Cartons arrive at one end of a palletizing cell. This part closes the cabinet at that end and carries the devices there. 600 a year; IP54.

Positions are from the vertical centre line, heights from the floor.
- The long side panels and the top bring the rounded edges. Their flanges end at ±255 mm and at 1,035 mm; this part is welded to them.
- Two base tubes come out below, from 35 to 175 mm on each side, up to 95 mm high. Beside them a hand must reach the castor wheels.
- M6 screws into the base at ±205 and ±240 mm, height 105.
- Air outlet filter at height 900: body 80 mm square, M4 screws at ±48 mm.
- Stop buttons with 22 mm necks at ±205 mm, height 600.
- Carton sensor bracket: M5 screws on the centre line at 609 and 639 mm; its M12 cable gland at (50, 640).
- The shell is lowered over the base; 10 mm of air to the floor.

The neighbours already carry all the bends, so this panel can stay flat: one laser-cut sheet of 2 mm DC01, 510 mm wide and 1,025 high, with no work on the brake. Its edges meet the flanges on flat faces, where the weld is easy to dress.

Both lower corners are cut away up to 97 mm, which leaves a tongue 66 mm wide in the middle. The shell then drops past the base tubes with 2 mm at their inner sides and above them, and the same cut gives the hand its way to the castors.

All openings come from the same cut. The filter gets an 82 mm square window and four 4.5 mm holes, the stop buttons 22.5 mm, the gland 12.5 mm and the bracket two of 5.5 mm. The four 6.6 mm base holes have their centres only 8 mm above the cut edge. They hold the shell down and carry no machine load, so I accept that.

CAD program (FreeCAD, mm):

```python
"""Conveyor end."""

import FreeCAD as App
import Part
from FreeCAD import Vector

CABINET_TOP = 1080
SKIRT = 10
CABINET_DEPTH = 600
SHEET = 2
RETURN = 45
END_HALF = CABINET_DEPTH / 2 - RETURN
PANEL_HOLE = 22.5
PALLET_STOPS_AT = ((-205, 600), (205, 600))  # on the conveyor end, a stop button beside each pallet
OUTLET_AT, OUTLET, SENSOR_AT = (0, 900), 110, (0, 600)  # on the conveyor end
BRACKET_HOLE = 30
BASE_Z = 95
BASE_T = 20
SHELL_SCREW_Y = (205, 240)
FORK_TUBE_W, FORK_Y = 140, 105
CLEARANCE = {4: 4.5, 5: 5.5, 6: 6.6}


def corners(x, y, about=(0, 0)):
    return [(about[0] + i * x, about[1] + j * y) for i, j in ((1, 1), (-1, 1), (-1, -1), (1, -1))]


def slab(w, h, z0, z1, r=0, at=((0, 0),)):
    """Makes a box with corner radius r about each point."""
    box = Part.makeBox(w, h, z1 - z0, Vector(-w / 2, -h / 2, z0))
    if r:
        box = box.makeFillet(r, [e for e in box.Edges if abs(e.Curve.Direction.z) > 0.9])
    return [box.translated(Vector(x, y, 0)) for x, y in at]


def rod(d, z0, z1, at=((0, 0),)):
    return [Part.makeCylinder(d / 2, abs(z1 - z0), Vector(x, y, min(z0, z1))) for x, y in at]


SHELL_SCREWS = [(y, BASE_Z + BASE_T / 2) for side in (-1, 1) for y in (side * SHELL_SCREW_Y[0], side * SHELL_SCREW_Y[1])]


def end_panel(vent_at, vent):
    """Each lower corner is cut away for a fork tube, and for a hand at the castor's wheel beside it."""
    top, notch = CABINET_TOP - RETURN, FORK_Y - FORK_TUBE_W / 2 - 2
    sheet = Part.makeBox(2 * END_HALF, top - SKIRT, SHEET, Vector(-END_HALF, SKIRT, -SHEET))
    return sheet.cut(
        slab(2 * (END_HALF - notch), 2 * (BASE_Z + 2), -SHEET, 0, 4, [(-END_HALF, 0), (END_HALF, 0)])
        + rod(CLEARANCE[6], -SHEET, 0, SHELL_SCREWS)
        + slab(vent - 28, vent - 28, -SHEET, 0, 2, [vent_at])
    )


def vent_spots(size, at=(0, 0)):
    return corners(size / 2 - 7, size / 2 - 7, at)


BRACKET_SPOTS = [(0, k * BRACKET_HOLE) for k in (0.3, 1.3)]
SENSOR_GLAND_AT = (SENSOR_AT[0] + 50, SENSOR_AT[1] + 40)

panel = end_panel(OUTLET_AT, OUTLET)
panel = panel.cut(
    rod(CLEARANCE[4], -SHEET, 0, vent_spots(OUTLET, OUTLET_AT))
    + rod(PANEL_HOLE, -SHEET, 0, PALLET_STOPS_AT)
    + rod(CLEARANCE[5], -SHEET, 0, [(SENSOR_AT[0] + x, SENSOR_AT[1] + y) for x, y in BRACKET_SPOTS])
    + rod(12.5, -SHEET, 0, [SENSOR_GLAND_AT])
)

result = panel
Part.show(result)
```
